Needed 5,000 times a year, this lid closes the underside of a sealed 40 x 20 mm servo case and carries its control board. Measured up from the servo's underside, the case's lower face lies at 3 mm; from 8 mm either side of the middle outward it is recessed 0.7 mm to the outline of a round-ended slot of 36.4 x 17.2 mm. Four M2 screws, with heads 3.5 mm across and 1.3 high, stand at ±17.8 and ±7.8 mm; the round-ended board of 34.8 x 15.6 x 0.8 mm is pressed against case rails at 2.5 mm by a soft 1 mm pad that carries off its heat, a ring of 0.6 mm cord seals the joint, and a cable grommet 7 mm wide fills the middle of one end above it.

The lid has to centre itself, squeeze a seal and draw heat from the board, so I mill it from 6061-T6 plate in two set-ups and anodise it.

A pocket with a floor 0.9 mm thick holds the board with 0.11 mm of play a side. The board's underside lies at 1.7 mm, so the pad is squeezed from 1.0 to 0.8. The pocket's wall, 0.65 mm thick, runs on 0.5 mm above the joint as a spigot and enters the case's recesses with 0.04 mm of play. It is missing within 10 mm of the middle, since the case's recesses only begin at 8, and over 8 mm at the grommet.

The seal's groove is 1.05 mm wide and 0.45 deep, which squeezes the cord by a quarter. The screws pass outside it, so their holes can't leak inward. Corner reliefs leave 1.3 mm of metal under the heads and keep them 0.4 mm inside the bottom face.

The part in FreeCAD (millimetres):

```python
"""Bottom cover."""

import FreeCAD as App
import Part
from FreeCAD import Vector

case_l, case_w, case_r = 40, 20, 2
bottom_seam_z = 3
cover_chamfer = 0.6
corner_x, corner_y, corner_relief_r = 17.8, 7.8, 2.2
bottom_relief_z = 1.7
m2_clear = 2.2
lead_in = 0.2
mouth_l = 36.4
mouth_w = 17.2
spigot_t, spigot_play, spigot_from_x, spigot_top_z, spigot_gap, lid_floor_z = 0.65, 0.04, 10, 3.5, 8, 0.9
seal_groove_w = 1.05
seal_groove_depth = 0.45
corner_screws = [(sx * corner_x, sy * corner_y) for sx in (-1, 1) for sy in (-1, 1)]
UP = Vector(0, 0, 1)


def face_from_arcs(arcs):
    """A face bounded by the arcs, in order, and the straight lines between them."""
    edges = []
    for arc, following in zip(arcs, arcs[1:] + arcs[:1]):
        start = arc.valueAt(arc.LastParameter)
        end = following.valueAt(following.FirstParameter)
        edges += [arc, Part.makeLine(start, end)]
    return Part.Face(Part.Wire(edges))


def rounded_rectangle(length, width, radius, center):
    x, y = length / 2 - radius, width / 2 - radius
    corners = [(x, y, 0), (-x, y, 90), (-x, -y, 180), (x, -y, 270)]
    return face_from_arcs([
        Part.makeCircle(radius, center + Vector(cx, cy, 0), UP, angle, angle + 90)
        for cx, cy, angle in corners
    ])


def case_plan(z=0):
    return rounded_rectangle(case_l, case_w, case_r, Vector(0, 0, z))


def spigot_plan(grow=0, z=0):
    """The outline that the bottom cover's spigot, pocket and O-ring groove follow."""
    x = (mouth_l - mouth_w) / 2
    radius = mouth_w / 2 + grow
    return face_from_arcs([
        Part.makeCircle(radius, Vector(x, 0, z), UP, -90, 90),
        Part.makeCircle(radius, Vector(-x, 0, z), UP, 90, 270),
    ])


def cover_face_plan():
    """A cover's outer face, between the reliefs for the screw heads."""
    reach = 2 * corner_relief_r
    x, y = corner_x + reach / 2, corner_y + reach / 2
    plan = Part.makePlane(case_l, case_w, Vector(-case_l / 2, -case_w / 2, 0))
    reliefs = [
        rounded_rectangle(2 * reach, 2 * reach, corner_relief_r, Vector(sx * x, sy * y, 0))
        for sx in (-1, 1) for sy in (-1, 1)
    ]
    return plan.cut(reliefs).Faces[0]


cover = cover_face_plan().extrude(UP * bottom_relief_z)
cover = cover.makeChamfer(cover_chamfer, [e for e in cover.Edges if e.CenterOfMass.z < 1e-4])
cover = cover.fuse(case_plan(bottom_relief_z).extrude(UP * (bottom_seam_z - bottom_relief_z))).removeSplitter()
groove_floor_z = bottom_seam_z - seal_groove_depth
cover = cover.cut(spigot_plan(seal_groove_w - spigot_play, groove_floor_z).extrude(UP * seal_groove_depth))
cover = cover.fuse(spigot_plan(-spigot_play, groove_floor_z).extrude(UP * (spigot_top_z - groove_floor_z)))
cover = cover.cut(spigot_plan(-spigot_play - spigot_t, lid_floor_z).extrude(UP * (spigot_top_z - lid_floor_z)))
cover = cover.removeSplitter()
cover = cover.makeChamfer(lead_in, [e for e in cover.Edges if e.CenterOfMass.z > spigot_top_z - 1e-4])

# The spigot is open beside the board's rails and where the grommet lies
cover = cover.cut([
    Part.makeBox(2 * spigot_from_x, case_w, spigot_top_z, Vector(-spigot_from_x, -case_w / 2, bottom_seam_z)),
    Part.makeBox(case_l / 2, spigot_gap, spigot_top_z, Vector(-case_l * 3 / 4, -spigot_gap / 2, bottom_seam_z)),
])
cover = cover.cut([Part.makeCylinder(m2_clear / 2, bottom_seam_z, Vector(x, y, 0)) for x, y in corner_screws])

result = cover.removeSplitter()
Part.show(result)
```
